- Purpose: the lower half of a toy tanker's tank, which a child unscrews from the truck's deck.
- Datum: x from the centre line, y forward from the rear axle, z from the floor.
- Deck: flat at z = 46.5. Two lugs stand on it at y = −1, from x = ±11 to ±21.4, 10.2 mm wide, each with a nut on the axis z = 53.5.
- Hand screws: 7 mm thread, 12 mm shank, 12 mm flange. The side screws' flanges seat at x = ±23.
- Upper half: an oval rim at z = 64.5, x = ±26.3, y = −29 to 32.3, with a platform behind it, x = ±16, that runs on to y = −35.5. Its well reaches down to z = 59.1. A nut boss at (0, 9) ends at z = 57.4, and a third hand screw comes up into it.
- Ladder, right side: necks 2.5 mm wide and 2.4 mm high pass through the wall just under the rim, at y = 12.5 and 24.5.
- Loads: 110 N down; a 67 N pull up on the upper half.
- ASTM F963: no round finger-trapping hole in a wall under 1.58 mm.

The lean should go straight down, so the oval is cut flat at z = 46.5 and stands on the deck. Two cross ribs stiffen the shell, and lugs above them, 1.8 mm high, locate the upper half sideways. Lengthwise the third screw does, with 0.3 mm of play in its slot.

The deck's lugs enter two walled pockets with 0.15 mm to their outer faces and a 0.4 mm lead-in. The side screws then clamp a wall that is already backed by the lug. Their flanges sit in round recesses under the tank's bulge.

A 7.3 mm round hole in this 1.4 mm wall would be a finger trap, so the holes are slots 8.7 mm long. The side slots stretch upward only: when the tank is pulled up, their lower ends meet the screws at once.

A 13 mm cup in the floor takes the head of the third screw, which is hidden once the tank is on the truck. The ladder is pressed onto the upper half first; notches in the rim slip over its necks as the tank is closed. ABS, parted on the rim, with one slide on each side for recess and slot.

The model, in build123d:

```python
"""Tank bottom. Lower half of the tank: pump locker, two feet that the side screws clamp, and lugs that locate the upper half sideways."""

import math
from build123d import *

WALL, RIB = 1.4, 1
DRAFT, CORE_DRAFT = 1, 0.6  # on walls; on pins, bores and ribs
LAP = 1  # how far a feature reaches into the one that it grows from
FAR = 70  # reach of a cut that goes right through
PLAY = 0.3
THREAD_D = 7
SHANK = 12
THREAD_CLEAR, BOSS_D = THREAD_D + PLAY, 10.2
FLANGE_D = 12
BULKHEAD_T = 1
PLINTH_TOP = 46.5
MOUNT_Y, MOUNT_Z, MOUNT_SEAT = -1, 53.5, 23
LUG_IN, LUG_OUT = MOUNT_SEAT - SHANK, MOUNT_SEAT - WALL - 0.2
LUG_FIT, LUG_LEAD_IN = PLAY / 2, 0.4  # between a lug's outer face and the tank's foot, at the foot's mouth
TANK_HALF, TANK_RISE, TANK_DROP, SEAM_Z = 26.3, 22.5, 20.5, 64.5
TANK_REAR, DOME_SAG, TANK_FRONT, TANK_EDGE = -29, 4.5, 32.3, 2
RAIL_REAR = -24
RAIL_TOP = 87
WELL_FLOOR = 60.5
TIE_Y = 9
TIE_SEAT = 56
SLOT_STRETCH = 1.4  # the screws' holes in the lower half are oblong, so that they can't trap a finger (ASTM F963, circular holes)
LEDGE_HALF = 16
LEDGE_REAR = -35.5
LEDGE_FOOT = 62.5
LEDGE_CORNER = 3
LOCKER_HALF = 15
PUMP_LOCKER = [(-34.5, SEAM_Z + 4), (-34, 53.5, 1.8), (-26, PLINTH_TOP + 0.5, 2), (-18, PLINTH_TOP + 0.5), (-18, SEAM_Z + 4)]
CUP_D = 13
SEAM_LUGS = (-16, 18.5)
SEAM_LUG_L = 2.6
SEAM_LUG_H = 1.8
MOUNT_SCREWS = [Plane((side * MOUNT_SEAT, MOUNT_Y, MOUNT_Z), (0, 0, 1), (side, 0, 0)).location for side in (1, -1)]
TIE_SCREW = Plane((0, TIE_Y, TIE_SEAT), (1, 0, 0), (0, 0, -1)).location
LADDER_X = 27.7
LADDER_RAILS = (12.5, 24.5)
NECK_HALF = 1.25
NECK_H = 2.4
NECK_PLAY = 0.1
T_HEAD_X = TANK_HALF - WALL - PLAY


def tan(degrees):
    return math.tan(math.radians(degrees))


def both(shape):
    """A feature of the right side and its twin on the left."""
    return [shape, shape.mirror(Plane.YZ)]


def outline(corners, plane=Plane.XY, inset=0):
    """A sketch through corners (u, v) or (u, v, radius)."""
    with BuildSketch(plane) as sketch:
        Polygon(*[corner[:2] for corner in corners], align=None)
        for u, v, *radius in corners:
            if radius:
                fillet(sketch.vertices().sort_by_distance((u, v, 0))[0], radius[0])
        if inset:
            offset(amount=-inset, kind=Kind.INTERSECTION)
    return sketch.sketch


def across(corners, x0, x1, inset=0):
    """A side profile (y, z), extruded from x0 to x1."""
    with BuildPart() as prism:
        extrude(outline(corners, Plane.YZ.offset(x0), inset), x1 - x0, dir=(1, 0, 0))
    return prism.part


def along(corners, y0, y1):
    """A cross section (x, z), extruded from y0 to y1."""
    with BuildPart() as prism:
        extrude(outline(corners, Plane.XZ.offset(-y0)), y1 - y0, dir=(0, 1, 0))
    return prism.part


def turned(corners):
    """A profile (radius, z), revolved about z."""
    with BuildPart() as solid:
        revolve(outline(corners, Plane.XZ), Axis.Z)
    return solid.part


def flanked(corners, x0, x1, z, lean=DRAFT, edge=0, inset=0):
    """A side profile between flanks that pass x0 and x1 at height z and lean together upward, with their edges rounded."""
    reach = LAP + max(-inset, 0)
    low, high = min(c[1] for c in corners) - reach, max(c[1] for c in corners) + reach
    x0, x1, below, above = x0 + inset, x1 - inset, (z - low) * tan(lean), (high - z) * tan(lean)
    with BuildPart() as solid:
        add(across(corners, x0 - 5, x1 + 5, inset))
        add(along([(x0 - below, low), (x1 + below, low), (x1 - above, high), (x0 + above, high)], -3 * FAR, 3 * FAR), mode=Mode.INTERSECT)
        if edge > inset:
            flanks = solid.faces().sort_by(Axis.X)
            base = solid.faces().sort_by(Axis.Z)[0 if lean > 0 else -1].edges()
            fillet([e for e in flanks[0].edges() + flanks[-1].edges() if e not in base], edge - inset)
    return solid.part


def block(x0, x1, y0, y1, z0, z1, corner=0, edge=0, draft=DRAFT, inset=0):
    """A block that stands on its outline at z0 and tapers toward z1; corner is one radius or (rear, front), edge rounds the end at z1."""
    upward = z1 > z0
    rear, front = [[r - inset] if r > inset + 0.3 else [] for r in (corner if isinstance(corner, tuple) else (corner, corner))]
    x0, x1, y0, y1 = x0 + inset, x1 - inset, y0 + inset, y1 - inset
    with BuildPart() as solid:
        plan = outline([(x0, y0, *rear), (x1, y0, *rear), (x1, y1, *front), (x0, y1, *front)], Plane.XY.offset(z0))
        extrude(plan if upward else -plan.face(), abs(z1 - z0) - inset, taper=draft)
        if edge > inset:
            fillet(solid.faces().sort_by(Axis.Z)[-1 if upward else 0].edges(), edge - inset)
    return solid.part


def slab(z0, z1, y0=-2 * FAR, y1=2 * FAR):
    """All that lies between two heights."""
    return block(-FAR, FAR, y0, y1, z0, z1, draft=0)


def facing(at, way):
    """The place of a round piece whose z axis points that way."""
    return Plane(at, z_dir=way).location


def rod(start, end, d, draft=0, lead_in=0):
    """A round pin or hole, d across at its start."""
    way = Vector(end) - Vector(start)
    tip = d / 2 - way.length * tan(draft)
    nose = [(tip, way.length - lead_in), (tip - lead_in, way.length)] if lead_in else [(tip, way.length)]
    return turned([(0, 0), (d / 2, 0), *nose, (0, way.length)]).moved(facing(start, way))


def bulkhead(y, half, top, foot):
    """A rib across a shell, thicker toward its foot."""
    t, root = BULKHEAD_T / 2, BULKHEAD_T / 2 + abs(top - foot) * tan(CORE_DRAFT)
    return across([(y - root, foot), (y + root, foot), (y + t, top), (y - t, top)], -half, half)


def tank_oval(way, inset=0):
    """The upper (1) or lower (-1) half of the tank's outside, or of the room in it."""
    r, rear, front, flat = TANK_HALF - inset, TANK_REAR + inset, TANK_FRONT - inset, 2
    with BuildPart() as oval:
        with BuildSketch() as half_plan:
            with BuildLine():
                Polyline((flat, rear), (0, rear), (0, front), (flat, front), (r, front - 0.9), (r, rear + DOME_SAG))
                TangentArc((flat, rear), (r, rear + DOME_SAG), tangent=(1, tan(2)))
            make_face()
            fillet(half_plan.vertices().group_by(Axis.X)[-1], TANK_EDGE - inset)
        revolve(axis=Axis((0, 0, 0), (0, -way, 0)), revolution_arc=180)
        scale(by=(1, 1, ((TANK_RISE if way > 0 else TANK_DROP) - inset) / r), about=(0, 0, 0))
    return oval.part.moved(Location((0, 0, SEAM_Z)))


def ledge(end, inset=0):
    """The platform behind the oval, from the seam to its top or its foot."""
    return block(-LEDGE_HALF, LEDGE_HALF, LEDGE_REAR, RAIL_REAR + 2, SEAM_Z, end, (LEDGE_CORNER, 0), 0.7, inset=inset)


def lug_room(z0, z1, draft, grow=0):
    half = BOSS_D / 2 + PLAY + grow
    return block(LUG_IN - PLAY - grow, LUG_OUT + LUG_FIT + grow, MOUNT_Y - half, MOUNT_Y + half, z0, z1, draft=draft)


def lug_way():
    """The opening through which a lug of the deck stands in the tank; it widens upward."""
    return lug_room(PLINTH_TOP + LUG_LEAD_IN, SEAM_Z, -CORE_DRAFT)


def lug_mouth():
    """The lead-in under it."""
    return lug_room(PLINTH_TOP, PLINTH_TOP + LUG_LEAD_IN, 45, LUG_LEAD_IN)


def screw_slot(seat, shift=0):
    """A play screw's way through the wall under its flange; it is stretched along the seat's x."""
    with BuildPart() as slot:
        with BuildSketch(Plane(seat)), Locations((shift, 0)):
            SlotCenterToCenter(SLOT_STRETCH, THREAD_CLEAR)
        extrude(amount=WALL + LAP, both=True)
    return slot.part


def mount_slot():
    """It is stretched upward only, so that the screw still holds the tank down."""
    return screw_slot(MOUNT_SCREWS[0], SLOT_STRETCH / 2)


def tank_bottom_room(wall=WALL):
    with BuildPart() as room:
        add(tank_oval(-1, wall))
        add(slab(0, PLINTH_TOP + wall), mode=Mode.SUBTRACT)
        add(flanked(PUMP_LOCKER, -LOCKER_HALF, LOCKER_HALF, SEAM_Z, -DRAFT, WALL, wall))
        add(slab(SEAM_Z, RAIL_TOP), mode=Mode.SUBTRACT)
    return room.part


def screw_recess(grow=0):
    """Room for a side screw's flange under the tank's bulge, or the wall behind it."""
    return rod((MOUNT_SEAT - grow, MOUNT_Y, MOUNT_Z), (TANK_HALF + 2, MOUNT_Y, MOUNT_Z), FLANGE_D + 2 * (PLAY + grow), -DRAFT)


def tie_cup(grow=0):
    """Takes the head of the screw that ties the halves together."""
    return rod((0, TIE_Y, PLINTH_TOP), (0, TIE_Y, TIE_SEAT + grow), CUP_D + 2 * grow, DRAFT)


def ladder_notches():
    half = NECK_HALF + PLAY / 2
    return [block(T_HEAD_X, LADDER_X, y - half, y + half, SEAM_Z + 0.1, SEAM_Z - NECK_H - 2 * NECK_PLAY, draft=0) for y in LADDER_RAILS]


foot_half, inside = BOSS_D / 2 + PLAY + WALL, TANK_HALF - WALL
with BuildPart() as inner_walls:
    add(both(screw_recess(WALL)))
    for y in SEAM_LUGS:
        add(both(block(inside - SEAM_LUG_L - 0.3, TANK_HALF, y - RIB * 0.7, y + RIB * 0.7, MOUNT_Z - 3, SEAM_Z, draft=CORE_DRAFT)))
        add(bulkhead(y, inside - SEAM_LUG_L + 0.3, WELL_FLOOR - WALL - 0.6, PLINTH_TOP + LAP))
    add(tank_oval(-1, WALL / 2), mode=Mode.INTERSECT)
with BuildPart() as bottom:
    add(tank_oval(-1))
    add(slab(0, PLINTH_TOP), mode=Mode.SUBTRACT)
    add(flanked(PUMP_LOCKER, -LOCKER_HALF, LOCKER_HALF, SEAM_Z, -DRAFT, 1.6))
    add(ledge(LEDGE_FOOT))
    add(slab(SEAM_Z, RAIL_TOP), mode=Mode.SUBTRACT)
    add(both(block(LUG_IN - PLAY - WALL, MOUNT_SEAT, MOUNT_Y - foot_half, MOUNT_Y + foot_half, MOUNT_Z + 4, PLINTH_TOP, draft=CORE_DRAFT)))
    add(tank_bottom_room(), mode=Mode.SUBTRACT)
    add(inner_walls.part)
    for y in SEAM_LUGS:
        add(both(block(inside - SEAM_LUG_L, inside - 0.1, y - RIB / 2, y + RIB / 2, SEAM_Z, SEAM_Z + SEAM_LUG_H, draft=2)))
    add(ladder_notches(), mode=Mode.SUBTRACT)
    add(tie_cup(WALL))
    add(tie_cup(), mode=Mode.SUBTRACT)
    add(screw_slot(TIE_SCREW), mode=Mode.SUBTRACT)
    add(both(lug_way()) + both(lug_mouth()), mode=Mode.SUBTRACT)
    add(both(screw_recess()), mode=Mode.SUBTRACT)
    add(both(mount_slot()), mode=Mode.SUBTRACT)

result = bottom.part
```
